A gas spring holds up the lid of a benchtop machine. It needs an anchor at each end, one on the base and one under the lid, both to the same design.

- Gas spring end: fork with a 6.4 mm gap and a 6 mm pin, turned to 5.94 mm; the fork's end is rounded at 6 mm about the pin
- Pin axis: 8 mm from the mounting face
- Force: 250 N plus 60 N of friction, pushing towards the mounting face, from square to it up to 61° off, in the fork's plane of swing
- The gas spring also stops the lid when fully open: a hand that pushes the lid further, say with 50 N at its front edge, has a lever of 473 mm against the spring's 47 mm, and pulls on the anchors with up to 500 N, at the same 61° under the lid
- Fixing: two M3 screws through the mounting face, 13 mm apart along that plane, reaching 5 mm (base) or 6 mm (lid) into the part
- With the lid shut, the upper anchor dips into a deck slot 20 mm wide and 44 mm long
- Indoors; occasional splashes at the deck slot
- 600 a year

The fork sets the thickness: 6 mm plate leaves 0.4 mm of play in its gap. I cut the lug by laser from S235 and drill the pin hole. The pin presses on it with at most 500 / (6 × 6) = 13.9 MPa, so plain steel, blackened and oiled against splashes, is ample.

With the pin 8 mm up, the fork's rounded end clears the mounting face by 2 mm.

The worst case is the open lid. At 61° the force splits into 271 N sideways and 150 N onto the face. Tipping about one end of the 20 mm foot, the far screw holds (271 × 8 − 150 × 10) / 16.5 = 40 N, which is little for an M3. A push on the open lid turns the force round: 500 N of pull is 437 N sideways and 242 N off the face, and the far screw holds at most (437 × 8 + 242 × 10) / 16.5 = 359 N. An M3 of class 8.8 has a proof load of 2.9 kN, so that holds too.

The threads run 7 mm into the edge on either side of the pin hole, with about 2 mm of steel between. Above the hole 3 mm remains, and the outer corners are rounded at 5 mm.

CAD program (OpenSCAD, mm):

```openscad
/* Strut lug. */

$fn = 96;

LOOP_W = 20;
LOOP_T = 6;
LOOP_SCREWS = [-6.5, 6.5];
LUG_H = 8;
PIN_D = 6;
PITCH = 0.5;  // M3
TOP_H = LUG_H + 6;
CORNER_R = 5;
eps = 0.01;

half = LOOP_W / 2;

// The room of a blind tapped hole, which is drilled two pitches deeper.
module tapped(d, depth) {
    translate([0, 0, -eps]) {
        cylinder(d = d, h = depth + eps);
        cylinder(d = d - PITCH, h = depth + 2 * PITCH + eps);
    }
}

module outline() {
    hull() {
        translate([-half, 0])
            square([LOOP_W, TOP_H - CORNER_R]);
        for (x = [-half + CORNER_R, half - CORNER_R])
            translate([x, TOP_H - CORNER_R])
                circle(CORNER_R);
    }
}

// Plate of that outline, with two tapped holes in the edge on which it stands.
module edge_fixed() {
    difference() {
        rotate([90, 0, 90])
            linear_extrude(LOOP_T, center = true)
                children();
        for (y = LOOP_SCREWS)
            translate([0, y, 0])
                tapped(3, 7);
    }
}

edge_fixed()
    difference() {
        outline();
        translate([0, LUG_H])
            circle(d = PIN_D);
    }
```
